A rubber flap on top of a pool cleaner's intake duct stops debris from falling back when the pump stops. Something has to hold its front edge down. Datum: the duct's top face and the line of its screw holes, in mm.
- Flap: EPDM, 2 thick, 194 long, with 5.2 mm holes on the line at -70, 0 and 70.
- Duct: pilot holes for 2.9 mm screws at the same places.
- The flap must be gripped along its length but not crushed at the screws.
- It bends upward by 60° from 7 behind the line; keep clear of that.
- A hood wall stands 6.2 ahead of the line, and its side walls are 199 apart.
- Immersed in chlorinated water.
- Volume: 60,000 a year.

Three screws 70 mm apart can only grip a long rubber edge through a stiff bar. This one is moulded in glass-filled polypropylene, which stands pool water and won't rust.

The bar is 176 x 9 mm and 2.2 thick, so it ends 4.5 mm behind the screw line, short of where the flap bends, and 1.7 mm from the hood in front. A rib along the rear edge raises the section to 6 mm and stiffens the spans between screws.

Under each hole a 5 mm collar, 1.6 high, passes through the flap and lands on the duct. It stops the screw there, so at the screws the 2 mm rubber is squeezed by 0.4 mm, a fifth, however hard they are driven. Between them the squeeze fades. To keep it up would take about 6 N per mm of bar (9 mm of rubber at 0.7 MPa), and 1 N per mm already bows a 70 mm span by about 0.5 mm. Midway the bar therefore holds the edge down but hardly squeezes it. That is enough: the flap, bent open, pries at the bar with less than 0.1 N per mm and lifts it by less than 0.05 mm. The holes are 3.3 mm. The mould parts at the bar's foot and needs no slides.

The part in CadQuery (millimetres):

```python
"""Flap clamp. z = 0 is the bar's foot, 1.6 above the duct's top face; y = 0 is the line of the screws, and y points to the rear."""

import cadquery as cq

DRAFT = 1
SMALL_HOLE = 3.3
FLAP_COLLAR = 5
CHECK_SCREWS = (-70, 0, 70)
CHECK_BAR = 2.2
CHECK_SEAT = 1.6


def rib(x0, x1, y0, y1, z0, z1, draft=DRAFT):
    """A drafted rib with its root at z0."""
    return (
        cq.Workplane("XY", origin=((x0 + x1) / 2, (y0 + y1) / 2, z0))
        .rect(x1 - x0, y1 - y0)
        .extrude(z1 - z0, taper=draft)
    )


screws = [(x, 0) for x in CHECK_SCREWS]
collars = cq.Workplane("XY").pushPoints(screws).circle(FLAP_COLLAR / 2).extrude(-CHECK_SEAT)

bar = (
    cq.Workplane("XY")
    .box(176, 9, CHECK_BAR, centered=(True, True, False))
    .edges("|Z")
    .fillet(2)
    .union(rib(-84, 84, 3.1, 4.5, CHECK_BAR, 6))
    .union(collars)
    .faces(">Z")
    .workplane(origin=(0, 0, 0))
    .pushPoints(screws)
    .hole(SMALL_HOLE)
)

result = bar
```
